Needed: the piece that fixes a pneumatic gripper to the end of its tubular arm, square and in line, so that the gripper can be taken off for exchange.

Datum: the gripper's rear face, 34 mm square.
- Gripper: four M4 threads, 11 deep, on a 25 mm square. A central 27 mm seat has a conical mouth for the first 1.1 mm, rounded into the seat. A circlip lies 2.1 mm below the face, or 2.0 when air presses it back in its groove, and must not be touched.
- Arm: aluminium tube, 19 mm outside, bored 15 H7 for 31 mm, with a 3 mm cross hole 10 mm from its end. This joint is permanent.
- Load at 3 g: 37 N, 130 mm ahead of the datum, and 18 N, 80 mm ahead.
- Oil and vibration.
- Yearly need: 800.

Two fits do the lining up. Toward the gripper a pilot of 26.96 mm stands 1.9 proud: long enough to pass the conical mouth and find the true seat, and still 0.1 short of the circlip when air presses that back. It only centres; four M4 screws carry the load.

Toward the arm a 14.96 mm spigot, 30 long, slips into the bore with retaining compound. A 3 mm cross pin sets the angle before the compound hardens. The moment at the shoulder is about 6.6 Nm, or 20 MPa in the spigot, so 6061 is ample.

The flange matches the gripper's 34 mm square and is 6 thick. Counterbores 3.2 deep leave 2.8 mm under the screw heads, which clear the arm's 19 mm outside. The screws come out from behind, with the arm in place.

Pilot and spigot are turned from square bar; the holes are drilled and milled afterwards.

The model, in build123d:

```python
"""Adapter. The gripper sits on x = 0, the arm on the spigot at -x."""

from build123d import *

RUN = 0.04
LEAD, SMALL_LEAD = 0.5, 0.3  # lead-in chamfers
CLEAR = {4: 4.5, 6: 6.6, 8: 9}
COUNTERBORE = {4: 7.4, 6: 11, 8: 14}
ADAPTER_T, ADAPTER_SINK = 6, 3.2
PILOT_L = 1.9  # it reaches past the body's lead-in, and ends short of the circlip
SPIGOT_D, SPIGOT_L = 15, 30  # a slip fit with retaining compound: the pin clocks it before that sets
SPRING_PIN_D = 3
SPRING_PIN_AT = 10
MOUNT_SCREW = 4
MOUNT_PITCH = 25
BODY_W = 34
BODY_R = 3
PLUG_D = 27
MOUNT_HOLES = [(y * MOUNT_PITCH / 2, z * MOUNT_PITCH / 2) for y in (-1, 1) for z in (-1, 1)]
UP, DOWN = (Align.CENTER, Align.CENTER, Align.MIN), (Align.CENTER, Align.CENTER, Align.MAX)
TO_X, TO_Y = Rot(0, 90, 0), Rot(-90, 0, 0)  # turn a piece's z to +x or +y
FROM_X = Rot(0, -90, 0)


def sunk(d, depth):
    Cylinder(d / 2, depth, align=DOWN, mode=Mode.SUBTRACT)


def lead_in(d, size=LEAD):
    Cone(d / 2 - size, d / 2 + size, 2 * size, align=DOWN, mode=Mode.SUBTRACT)


with BuildPart() as part:
    with BuildSketch(Plane.YZ):
        RectangleRounded(BODY_W, BODY_W, BODY_R)
    extrude(amount=-ADAPTER_T)
    with Locations(TO_X):
        Cylinder((PLUG_D - RUN) / 2, PILOT_L, align=UP)
    with Locations(Pos(-ADAPTER_T, 0, 0) * FROM_X):
        Cylinder((SPIGOT_D - RUN) / 2, SPIGOT_L, align=UP)
    chamfer(part.edges().filter_by(GeomType.CIRCLE).sort_by(Axis.X)[0], LEAD)
    chamfer(part.edges().filter_by(GeomType.CIRCLE).sort_by(Axis.X)[-1], SMALL_LEAD)
    with Locations(*[Pos(-ADAPTER_T, y, z) * FROM_X for y, z in MOUNT_HOLES]):
        sunk(COUNTERBORE[MOUNT_SCREW], ADAPTER_SINK)
        sunk(CLEAR[MOUNT_SCREW], ADAPTER_T)
    with Locations(Pos(-ADAPTER_T - SPRING_PIN_AT, (SPIGOT_D - RUN) / 2, 0) * TO_Y):
        sunk(SPRING_PIN_D, SPIGOT_D)
        lead_in(SPRING_PIN_D, SMALL_LEAD)

result = part.part
```
